Cables run close to an open, greased gear pair in a robot's base, and must never touch it. Design the cover that keeps them apart, 500 a year.

Datum: x forward from the wheel axle, y left from the centre line, z from the floor.
- Large gear: 155 mm over its teeth, at x −184, z 120, y 190 to 215.
- Pinion: 55 mm over its teeth, at x −284, z 120; its end screw reaches y 241.
- A frame wall at y 266 closes one side. The motor's plate, at y 178, shields the pinion on the other.
- Floor plate top at z 36, with M5 threads at y 226, x −342 and −82.
- A 17 mm cable bundle comes from the front at x −105, z 201, then runs back over the cover and is tied to it.
- An electronics panel ends at x −335, z 202 to 206.

A hood bent from one strip does the job, since the frame wall closes one side and the motor's plate shields the pinion on the other. The large gear's inner face stays open, so cables on that side must be tied clear. It is 78 mm wide, from y 187 to 265. That takes in the gear's full width and leaves 1 mm to the wall.

Zinc-plated DC01 sheet, 1.5 mm thick, is laser cut and bent five times. The inside is 232 mm long and 166 mm high. The large gear clears the top by 4.5 mm and the front by 10.5 mm, and the pinion clears the back by 16.5 mm.

The front upper corner is cut off at 45 degrees over 45 mm. A square corner would reach z 203.5 and stand in the way of the cable bundle at z 201. The flat top behind it gives the cable ties a base.

Two feet turn outward to the floor screws. Their 6.6 mm holes let the M5 screws take up bending error.

CAD program (CadQuery, mm):

```python
"""Gear guard. x is the brief's; y 0 is the middle of the hood, at the brief's y 226, and z 0 is the floor plate's top, at the brief's z 36."""

import math
import cadquery as cq

TRAY_T = 1.5
GUARD_H, GUARD_W = 166, 78

GUARD_SCREWS = [(x, 0) for x in (-342, -82)]

back, front, top = GUARD_SCREWS[0][0] + 14, GUARD_SCREWS[1][0] - 14, GUARD_H
miter = TRAY_T * math.tan(math.radians(22.5))

near = [
    (back - 24, 0),
    (back, 0),
    (back, top),
    (front - 45, top),
    (front, top - 45),
    (front, 0),
    (front + 24, 0),
]
far = [
    (back - 24, TRAY_T),
    (back - TRAY_T, TRAY_T),
    (back - TRAY_T, top + TRAY_T),
    (front - 45 + miter, top + TRAY_T),
    (front + TRAY_T, top - 45 + miter),
    (front + TRAY_T, TRAY_T),
    (front + 24, TRAY_T),
]

# The two sides of the bends: the feet bend one way, the hood the other
inside = [far[1], *near[2:5], far[5]]
outside = [near[1], *far[2:5], near[5]]


def along_y(corners):
    """Picks the edges that run along y through the corners (x, z)."""
    spots = [cq.Vector(x, 0, z) for x, z in corners]
    return lambda e: any((e.Center() - spot).Length < 0.01 for spot in spots)


guard = (
    cq.Workplane("XZ")
    .polyline(near + far[::-1])
    .close()
    .extrude(GUARD_W / 2, both=True)
)
guard = guard.edges("|Y").filter(along_y(inside)).fillet(TRAY_T)
guard = guard.edges("|Y").filter(along_y(outside)).fillet(2 * TRAY_T)

screw_holes = cq.Workplane("XY").pushPoints(GUARD_SCREWS).circle(6.6 / 2).extrude(TRAY_T)
guard = guard.cut(screw_holes)

result = guard
```
